Between a welding robot's tool flange and its torch sits a bought collision sensor. We need the adapter that joins it to the flange, 400 a year.

z runs along the tool axis from the wrist centre. An insulating disc covers the flange up to z = 121, with a 38 bore open down to z = 116. The adapter must touch only that disc, not the flange. Six M4 screws come on a 70 circle from 15°, in insulating bushes: shank 6, collar 8.6 × 1.5. A 4 mm ceramic pin stands at radius 33.5, 45°, up to z = 130.

The sensor has a spigot 50 across and 15.5 long, with a V-groove 2.5 deep, 7.5 behind its shoulder. The shoulder is 73 across and must seat firmly. Its own 4 mm index pin, 6 long, is at the same radius and angle. The torch's load is 6 kg, 141 mm beyond the disc. Spatter all round.

It is round with bores from both ends, so I turn it from 6061-T6 and anodise it. A 38 mm pilot, 3 long, centres it in the disc and stops level with the flange's face, inside the disc's bore, so it never touches the flange.

The body is 83 across, from z = 121 to 142. The sensor's shoulder lies over most of each mounting screw, so their heads are sunk: the counterbores leave 5.5 mm under the bushes' collars. But the counterbores reach out to radius 39.5, and the shoulder only to 36.5. Without plugs, spatter can fall in through the 3 mm that stay open and bridge the 1 mm between a screw's head and the adapter, which lets welding current into the arm. So I close the counterbores with six silicone rubber plugs, 9.5 across and 8 long, pushed down onto the heads before the sensor goes on, each beside a thin wire that lets the air out and is then drawn. Squeezed to 9 across they grow to 8.9 long, and end 1 mm below the face.

The 50 mm bore is 16 deep, half a millimetre more than the spigot, so the shoulder seats first. Four M5 set screws with cone points hold the sensor. They lie at z = 134, half a millimetre behind the groove's middle, so they press on its near flank and draw the shoulder down. They sit at 0, 90, 180 and 270°, between the mounting screws.

One reamed 4 mm hole right through takes both pins and clocks the torch to the flange.

The model, in build123d:

```python
"""Sensor adapter."""

import math
from collections import namedtuple
from build123d import *

FLANGE = 118
CENTRE = (0, 0)
LEAD_IN = 0.6
PITCH = {3: 0.5, 4: 0.7, 5: 0.8, 6: 1, 8: 1.25, 10: 1.5, 12: 1.75, 16: 2}


def spot(axis, at, h):
    u, v = at
    return Vector({"x": (h, u, v), "y": (u, h, v), "z": (u, v, h)}[axis])


def seat(axis, at, h, way=1, turn=0):
    """A place on a face, its z pointing along the axis (way 1) or against it (way -1)."""
    return Plane(spot(axis, at, h), spot(axis, (1, 0), 0), spot(axis, CENTRE, way)).location * Rot(0, 0, turn)


def polar(r, angle, at=CENTRE):
    return at[0] + r * math.cos(math.radians(angle)), at[1] + r * math.sin(math.radians(angle))


def ring(pcd, count, start=0, at=CENTRE):
    return [polar(pcd / 2, start + 360 * k / count, at) for k in range(count)]


def corners(*points, r=0):
    """An outline from corner points (u, v) or (u, v, radius), as the circles that it wraps counter-clockwise; a hollow corner has a negative radius."""
    points = [(*p, r)[:3] for p in points]
    if sum(a[0] * b[1] - a[1] * b[0] for a, b in zip(points, points[1:] + points[:1])) < 0:
        points.reverse()
    circles = []
    for before, (u, v, radius), after in zip(points[-1:] + points, points, points[1:] + points[:1]):
        a, b = Vector(u - before[0], v - before[1]).normalized(), Vector(after[0] - u, after[1] - v).normalized()
        radius = math.copysign(radius, a.cross(b).Z)
        reach = radius / (1 + a.dot(b))
        circles.append((u - (a.Y + b.Y) * reach, v + (a.X + b.X) * reach, radius))
    return circles


def contour(circles, axis="z", h=0, inset=0):
    """The wire of lines and arcs that wraps the circles, moved inward by inset."""
    ways = [math.atan2(b[1] - a[1], b[0] - a[0]) - math.asin((b[2] - a[2]) / math.dist(a[:2], b[:2])) for a, b in zip(circles, circles[1:] + circles[:1])]
    arcs = []
    for (u, v, r), come, go in zip(circles, ways[-1:] + ways, ways):
        radius = math.copysign(max(math.copysign(1, r) * (r - inset), min(abs(r), 1)), r) if r else 0
        slide = (radius - r + inset) / (1 + math.cos(go - come)) if abs(radius - r + inset) > 1e-9 else 0
        u, v = u - (math.sin(come) + math.sin(go)) * slide, v + (math.cos(come) + math.cos(go)) * slide
        sweep = (go - come) % math.tau if r > 0 else -((come - go) % math.tau)
        arcs.append([spot(axis, (u + radius * math.sin(a), v - radius * math.cos(a)), h) for a in ((come, come + sweep / 2, go) if r else (come,))])
    edges = []
    for arc, following in zip(arcs, arcs[1:] + arcs[:1]):
        if len(arc) > 1:
            edges.append(Edge.make_three_point_arc(*arc))
        edges.append(Edge.make_line(arc[-1], following[0]))
    return Wire(edges)


def slab(axis, circles, h0, h1, inset=0):
    """The outline extruded from h0 to h1."""
    return Solid.extrude(Face(contour(circles, axis, h0, inset)), spot(axis, CENTRE, h1 - h0))


def revolved(axis, at, *profile):
    """A section of corners (r, h) or (r, h, radius) revolved about the axis."""
    return Solid.revolve(Face(contour(corners(*profile), "y")), 360, Axis.Z).transform_shape(seat_matrix(axis, at))


def seat_matrix(axis, at):
    return Plane(seat(axis, at, 0, 1, 7)).reverse_transform


Facing = namedtuple("Facing", "name axis outline floor top")
Recess = namedtuple("Recess", "name axis at d floor top fit mouth behind island", defaults=(False, None, False, 0))  # mouth: where its lead-in lies; behind: back-faced through a bore so wide; island: what stays in its middle
Slot = namedtuple("Slot", "name axis ends width floor top ball", defaults=(False,))  # ball: its floor is round
Holes = namedtuple("Holes", "name axis points d top bottom tap flat ream jig pitch", defaults=(None, False, False, False, None))  # tap: where the full thread ends


def tapped(name, axis, points, m, top, depth, way=1, through=False, spare=3, **more):
    """Threads from a face that looks along way; a blind one is drilled deeper by the spare pitches."""
    pitch = more.get("pitch") or PITCH[m]
    return Holes(name, axis, points, m, top, top - way * (depth + (1 if through else spare * pitch)), top - way * (depth + (1 if through else 0)), **more)


def tap_drill(holes):
    return round(holes.d - (holes.pitch or PITCH[holes.d]) + 0.001, 1)


def removed(cut):
    """What a feature takes away."""
    if isinstance(cut, Facing):
        return [slab(cut.axis, cut.outline, cut.floor, cut.top)]
    if isinstance(cut, Slot) and cut.ball:
        start, end = [spot(cut.axis, at, cut.floor + math.copysign(cut.width / 2, cut.top - cut.floor)) for at in cut.ends]
        return [Solid.make_cylinder(cut.width / 2, (end - start).length, Plane(start, z_dir=end - start))]
    if isinstance(cut, Slot):
        return [slab(cut.axis, [(*at, cut.width / 2) for at in cut.ends], cut.floor, cut.top)]
    if isinstance(cut, Recess):
        r, way = cut.d / 2, math.copysign(1, cut.top - cut.floor)
        wall = [(r, cut.top)] if cut.mouth is None else [(r, cut.mouth - way * LEAD_IN), (r + 2 * LEAD_IN, cut.mouth + way * LEAD_IN)]
        return [revolved(cut.axis, cut.at, (cut.island / 2, cut.floor), (r, cut.floor), *wall, (cut.island / 2, wall[-1][1]))]
    way = math.copysign(1, cut.top - cut.bottom)
    r, mouth = (cut.d if cut.tap is None else tap_drill(cut)) / 2, cut.top + way * 0.5
    thread = [] if cut.tap is None else [(r, cut.tap), (cut.d / 2, cut.tap)]
    wall = thread[1:] if cut.tap == cut.bottom else [(r, cut.bottom), *thread]
    point = cut.bottom - way * (0 if cut.flat else r * math.tan(math.radians(31 if cut.jig and cut.tap is None else 20)))
    return [revolved(cut.axis, at, (0, point), *wall, (cut.d / 2, mouth), (0, mouth)) for at in cut.points]


def machine(cuts):
    """Cuts the features from the part that is being built."""
    add([solid for cut in cuts for solid in removed(cut)], mode=Mode.SUBTRACT)


Turned = namedtuple("Turned", "start outside inside cuts", defaults=((), ()))
SLIP = 0.03


def turned_line(start, steps, side):
    """The corners (r, z) of the outside (side 1) or the bore (side -1), each edge that stands out broken by a chamfer."""
    points, far = [], 1000 * -side
    for (before, begin), (d, end), (after, _) in zip([(far, start), *steps], steps, [*steps[1:], (far, 0)]):
        for other, z, way in ((before, begin, 1), (after, end, -1)):
            size = min(0.5, side * (d - other) / 2 - 0.2, (end - begin) / 3)
            points += [(d / 2 - side * size, z), (d / 2, z + way * size)][::way] if size > 0.05 else [(d / 2, z)]
    return points


TOOL_PCD = 70
TOOL_SCREWS = ring(TOOL_PCD, 6, 15)
TOOL_PIN = polar(33.5, 45)
TOOL_PIN_D = 4
ADAPTER_BACK, DISC_BORE, BUSH_SHANK, BUSH_COLLAR = FLANGE + 3, 38, 6, 1.5
ADAPTER_FACE, ADAPTER_WEB, SENSOR_SEAT, SENSOR_SPIGOT = 142, 128, 126, 50
SET_SCREW_Z = 134
SET_SCREW_SIDES = [(axis, way) for axis in "xy" for way in (1, -1)]
SENSOR_ADAPTER = Turned(FLANGE, [(DISC_BORE - SLIP, ADAPTER_BACK), (83, ADAPTER_FACE)], [(30, SENSOR_SEAT), (SENSOR_SPIGOT, ADAPTER_FACE)], [
    Holes("screw holes", "z", TOOL_SCREWS, BUSH_SHANK, ADAPTER_FACE, ADAPTER_BACK - 0.5), Holes("counterbores", "z", TOOL_SCREWS, 9, ADAPTER_FACE, ADAPTER_WEB - BUSH_COLLAR, flat=True),  # silicone plugs 9.5 x 8 on the screws' heads keep spatter out
    Holes("pin hole", "z", [TOOL_PIN], TOOL_PIN_D, ADAPTER_FACE, ADAPTER_BACK - 1, ream=True),
    *[tapped("set screw", axis, [(0, SET_SCREW_Z)], 5, way * 41.5, 17, way, True, jig=True) for axis, way in SET_SCREW_SIDES]])
piece = SENSOR_ADAPTER

outside = turned_line(piece.start, piece.outside, 1)
inside = turned_line(piece.start, piece.inside, -1) if piece.inside else [(0, piece.start), (0, piece.outside[-1][1])]
with BuildPart() as part:
    with BuildSketch(Plane.XZ):
        Polygon(*outside, *inside[::-1], align=None)
    revolve(axis=Axis.Z)
    if piece.cuts:
        machine(piece.cuts)

result = part.part
```
